Housing for an interferometer's optics, aimed on an aluminium mount and then locked. 30 a year.

Datum: centre of the underside, x to the rear. The mount's top is 1 mm lower.

- Two beams leave forward at y = ±7, z = 25. The 4 mm collimator enters from the rear at y = -7.
- One head in three has a wedge cell, 4.95 mm across, cemented into each end of its beam hole at y = 7.
- Optics: 10 mm cubes and prisms at x = -18. Those at y = ±7 are cemented down; those at y = -17 and -27 hang over photodiodes.
- Detector board: M3 screws at (3, 14) and (14, -18), underside at z = 13.
- Mount: M4 threads at (-50, ±30) and (52, 0); 4 mm dowels at (52, ±27), up to z = 5.
- Aim: pitch and yaw, 8 mrad each way, about 5 mrad a turn.
- Rear: M6 fibre gland, M8 cable gland, M4 earth screw.
- A 3 mm lid keeps out dust and light. The locking screws must stay reachable with it on.

Aiming shapes the underside. A rib 1 mm high under the nose is the pivot, and two M3 set screws lift the tail 102 mm behind it: 0.5 mm a turn / 102 mm = 4.9 mrad. Two more push sideways on the dowels, which have 1 mm of play in 6 mm pockets. The M4 screws pass through 5 mm holes, with 0.5 mm to spare each way. The yaw screws move only the tail, about the nose, so the rear hole stops them at 0.5 mm / 102 mm = 4.9 mrad. For the full 8 mrad the nose is first pushed 0.4 mm the other way by hand, with the M4 screws loose. The head has then turned about its middle, which shifts the farthest hole by 0.008 x 58.3 = 0.47 mm.

Inside, a ledge 24 mm wide at z = 20 puts the two cemented optics on the beam height. It ends there, so that the detector board fits under the other two. Two bosses carry the board 3 mm above the floor.

The lid starts behind the solid nose. The front locking screws stay outside it, and the rear one is reached through it.

Aluminium grows with the mount, so the locked screws are not sheared. The body, 120 x 72 x 35 mm, is milled in two holdings, with 5.5 mm corner radii in the room. Beam, cable and adjuster holes are drilled in a jig.

CAD program (build123d, mm):

```python
"""Head housing."""

from build123d import *

UP = (Align.CENTER, Align.CENTER, Align.MIN)
DOWN = (Align.CENTER, Align.CENTER, Align.MAX)
PITCH = {2.5: 0.45, 3: 0.5, 4: 0.7, 5: 0.8, 6: 1, 8: 1.25, 12: 1.75}
TAP_DRILL = {2.5: 2.05, 3: 2.5, 4: 3.3, 5: 4.2, 6: 5, 8: 6.8, 12: 10.2}
CLEAR = {2.5: 2.9, 3: 3.4, 4: 4.5, 5: 5.5, 6: 6.6, 12: 14}
COUNTERBORE = {3: (6.5, 4.5), 4: (8, 4.5), 6: (11, 6.5)}
COIL_H = 10
MAGNET_GAP = 1.2
MAGNET, YOKE = (40, 25, 6), (40, 66, 5)  # COIL_H to SAMPLE_H only add up to the beam's height above the granite
SLIDER_H = COIL_H + MAGNET_GAP + MAGNET[2] + YOKE[2]
SLIDER_T = 14.9  # one of two plates
DECK_H = SLIDER_H + 2 * SLIDER_T
TABLE_T = 13
SAMPLE_H = DECK_H + TABLE_T
MOUNT_H = 39
HEAD_L = 120
HEAD_W = 72
HEAD_T = 32
HEAD_CORNER = 8
LID_T = 3
LID_SEAM = -44
HEAD_NOSE, HEAD_TAIL, HEAD_RIB, HEAD_HOLE = -50, 52, (3, 48, 1), 5
PITCH_SCREWS, PITCH_TAP = [(HEAD_TAIL, s * 18) for s in (-1, 1)], 10
YAW_DOWELS = [(HEAD_TAIL, s * 27) for s in (-1, 1)]
DOWEL_POCKET = (6, 7)
YAW_SCREW_Z = 3
HEAD_SCREWS, HEAD_SINK = [(HEAD_NOSE, -30), (HEAD_NOSE, 30), (HEAD_TAIL, 0)], 1
HEAD_H = MOUNT_H + HEAD_RIB[2]
LID_SCREWS = [(x, y) for x in (-38, 52) for y in (-27, 27)]
ROOM_X, ROOM_W, ROOM_FLOOR, ROOM_R = (-33, 42), 66, 10, 5.5
BEAM_Y, BEAM_Z, BEAM_HOLE, COLLIMATOR_D = 7, SAMPLE_H - HEAD_H, 5, 4
FIBRE_TAP = 5.5
CUBE = 10
LEDGE_X = -12
LEDGE_W = 24
BOARD_Z = 13
BOARD_SCREWS = [(3, 14), (14, -18)]
BOSS_D = 7
GLAND_AT = (9, 17)
EARTH_AT = (-8, 6)


def spots(places, points):
    return [place * Pos(*p) for place in places for p in points]


def face_at(origin, normal):
    return Plane(origin, z_dir=normal)


def mouths(plane, points):
    plane = plane if isinstance(plane, Plane) else Plane.XY.offset(plane)
    return Locations(*spots([plane.location], points))


def drilled(plane, points, d, depth):
    with mouths(plane, points):
        Cylinder(d / 2, depth, align=DOWN, mode=Mode.SUBTRACT)


def tapped(plane, points, m, depth):
    """A blind thread, with the tap drill three pitches deeper."""
    drilled(plane, points, m, depth)
    drilled(plane, points, TAP_DRILL[m], depth + 3 * PITCH[m])


HERE = [(0, 0)]


def head_room(ledge=False):
    with BuildSketch() as s:
        with Locations((ROOM_X[0], 0)):
            Rectangle(ROOM_X[1] - ROOM_X[0], ROOM_W, align=(Align.MIN, Align.CENTER))
            if ledge:  # the optics are cemented to it
                Rectangle(2 * (LEDGE_X - ROOM_X[0]), LEDGE_W, mode=Mode.SUBTRACT)
        fillet([v for v in s.vertices() if abs(v.X - LEDGE_X) > 1], ROOM_R)
    return s.sketch


rooms = [Pos(0, 0, BEAM_Z - CUBE / 2) * head_room(), Pos(0, 0, ROOM_FLOOR) * head_room(ledge=True)]
with BuildPart() as p:
    with BuildSketch():
        RectangleRounded(HEAD_L, HEAD_W, HEAD_CORNER)
    extrude(amount=HEAD_T + LID_T)
    with Locations((LID_SEAM, 0, HEAD_T)):
        Box(HEAD_L, HEAD_W, LID_T, align=(Align.MIN, Align.CENTER, Align.MIN), mode=Mode.SUBTRACT)
    with Locations((HEAD_NOSE, 0)):
        Box(*HEAD_RIB, align=DOWN)
    for room in rooms:
        extrude(room, HEAD_T, (0, 0, 1), mode=Mode.SUBTRACT)
    with Locations(*BOARD_SCREWS):
        Cylinder(BOSS_D / 2, BOARD_Z, align=UP)
    tapped(BOARD_Z, BOARD_SCREWS, 3, 6)
    tapped(HEAD_T, LID_SCREWS, 2.5, 6)
    drilled(HEAD_T, HEAD_SCREWS, HEAD_HOLE, HEAD_T)
    drilled(HEAD_T + LID_T, HEAD_SCREWS, COUNTERBORE[4][0], LID_T + HEAD_SINK)
    drilled(HEAD_T, PITCH_SCREWS, CLEAR[3], HEAD_T - PITCH_TAP)
    drilled(PITCH_TAP, PITCH_SCREWS, 3, PITCH_TAP)
    drilled(DOWEL_POCKET[1], YAW_DOWELS, *DOWEL_POCKET)
    for s in (-1, 1):
        drilled(face_at((HEAD_TAIL, s * HEAD_W / 2, YAW_SCREW_Z), (0, s, 0)), HERE, 3, HEAD_W / 2 - YAW_DOWELS[1][1])
    rear, wall = Plane.YZ.offset(HEAD_L / 2), HEAD_L / 2 - ROOM_X[1]
    drilled(Plane.YZ.offset(ROOM_X[0]), [(-BEAM_Y, BEAM_Z), (BEAM_Y, BEAM_Z)], BEAM_HOLE, HEAD_L / 2)
    drilled(rear, [(-BEAM_Y, BEAM_Z)], COLLIMATOR_D, wall)
    tapped(rear, [(-BEAM_Y, BEAM_Z)], 6, FIBRE_TAP)
    drilled(rear, [GLAND_AT], 8, wall)
    tapped(rear, [EARTH_AT], 4, 8)

result = p.part
```
